A drone's motor controller is clamped to a 55 mm arm tube. You design the forward half of that clamp, which also covers the joint. The datum is the plane through the tube's axis, with z forward from it.

The aft half has an outline of 176 mm along the tube by 96 mm, with 10 mm corners, and its walls stop 0.5 mm short of the plane. Four bosses of about 10 mm reach the plane itself, 75 mm to each side along the tube and 36 mm above and below its axis. M5 × 50 socket screws go in from your side. Their threads begin 34 mm behind the plane and are 13 mm deep. A round collar on the aft half stands in a 25 mm hole in the back of the tube, and keeps the clamp from sliding or turning.

The whole controller weighs about 1 kg and is shaken at up to 1.5 g. The piece sits in rotor wash, sun and chemical spray. We build 80,000 a year.

The screws set the depth of their seats. With 50 mm of length and the thread 34 mm behind the plane, a head seated at z = 5 leaves 11 mm in the thread, more than twice its diameter. Each head therefore lies at the bottom of a 9.2 mm well, and short bosses under it meet those of the aft half, so the clamp runs straight through.

The rest is a shell of about 2.4 mm, moulded in PA6-GF30. It starts at the given outline and slopes in to 150 × 44 mm at z = 38, which gives the mould easy release. The end walls and two ribs, 62 mm to each side, are cut to a 57.2 mm bore, which grips the tube through rubber. The grip of a bare 54.92 mm bore wouldn't last: the bosses meet at the plane and leave only 0.08 mm of squeeze across the tube, while damp PA6-GF30 grows by about 0.2%, or 0.11 mm over this bore. The aft half's collar would still keep the controller in its place, but it would rattle. So a self-adhesive strip of soft EPDM rubber, 1.5 mm thick and 30 mm wide, goes round the tube's forward side at each end of the piece, under the end wall and the rib. The screws squeeze it to 1.1 mm, and the growth leaves about 0.3 mm of that 0.4 mm squeeze. Each strip is 76 mm long and stops 5 mm short of the plane on both sides, so that the halves don't nip it.

The sloping sides have six slots each, which the draft narrows from 4.9 to 4.4 mm down the slope. Two slim prongs stand forward to z = 80 near one end.

The part in CadQuery (millimetres):

```python
"""Controller shroud. The faceted half on the forward side, with its two prongs."""

import math
import cadquery as cq

DRAFT = 1.5
TUBE_D = 55
LINING = 1.1  # EPDM strips on the tube, 1.5 mm thick before the screws squeeze them
CONTROLLER_L = 176
CONTROLLER_H = 96
CONTROLLER_SCREW = (75, 36)
SHROUD_Y = 38
BOTH = (1, -1)


def tan(degrees):
    return math.tan(math.radians(degrees))


def outline(w, h, r, at, inset=0):
    """A rectangle with corner radius r, centred on at and moved in by inset."""
    sketch = cq.Sketch().rect(w - 2 * inset, h - 2 * inset)
    if r:
        sketch = sketch.vertices().fillet(r - inset)
    return sketch.moved(cq.Location(cq.Vector(*at)))


def stacked(*outlines):
    return cq.Workplane("XY").placeSketch(*outlines).loft(ruled=True)


def rib(w, h, r, at, start, end, draft=DRAFT):
    """A drafted solid, for patterns."""
    x, y = at
    return stacked(
        outline(w, h, r, (x, y, end), abs(end - start) * tan(draft)),
        outline(w, h, r, (x, y, start)),
    )


def pegs(start, end, d, draft=DRAFT):
    """Round bosses or core pins on the controller's screws, d across at the foot."""
    length = abs(end - start)
    peg = cq.Solid.makeCone(
        d / 2,
        d / 2 - length * tan(draft),
        length,
        cq.Vector(0, 0, start),
        cq.Vector(0, 0, 1 if end > start else -1),
    )
    return cq.Workplane("XY").pushPoints(CONTROLLER_SCREWS).eachpoint(lambda loc: peg.moved(loc), True)


CONTROLLER_SCREWS = [(sx * CONTROLLER_SCREW[0], sy * CONTROLLER_SCREW[1]) for sx in BOTH for sy in BOTH]


def tube_room():
    return cq.Workplane("YZ").circle(TUBE_D / 2 + LINING).extrude(120, both=True)


def shroud_skin(wall=0.0):
    return stacked(
        outline(CONTROLLER_L, CONTROLLER_H, 10, (0, 0, 0.5 - wall), wall),
        outline(CONTROLLER_L, CONTROLLER_H, 10, (0, 0, 10 - wall / 3), wall + 0.6),
        outline(150, 44, 10, (0, 0, SHROUD_Y - wall), wall / 2),
    )


room = shroud_skin(2.4).cut(pegs(SHROUD_Y, 0.5, 14, 0.6))
for x in (-62, 62):
    room = room.cut(rib(2.6, 94, 0, (x, 0), SHROUD_Y, 0.5, 0.6))
room = room.cut(cq.Workplane("XY", origin=(0, 0, -5)).rect(190, 110).extrude(5.5))

shroud = shroud_skin().cut(room)

for s in BOTH:
    prong = stacked(
        outline(22, 4.4, 2, (-55, s * 42.2, 12)),
        outline(10, 2.2, 1, (-58, s * 42.3, 80)),
    )
    shroud = shroud.union(prong)

# vents
for x in range(-28, 45, 14):
    for s in BOTH:
        shroud = shroud.cut(rib(5, 14, 2, (x, s * 32), SHROUD_Y, 11, 1))

shroud = shroud.union(pegs(1, 0, 10.4))  # they meet the aft half's bosses
shroud = shroud.cut(tube_room()).cut(pegs(5, 39, 9.2, -0.6)).cut(pegs(5, -1, 5.7, 1))

result = shroud
```
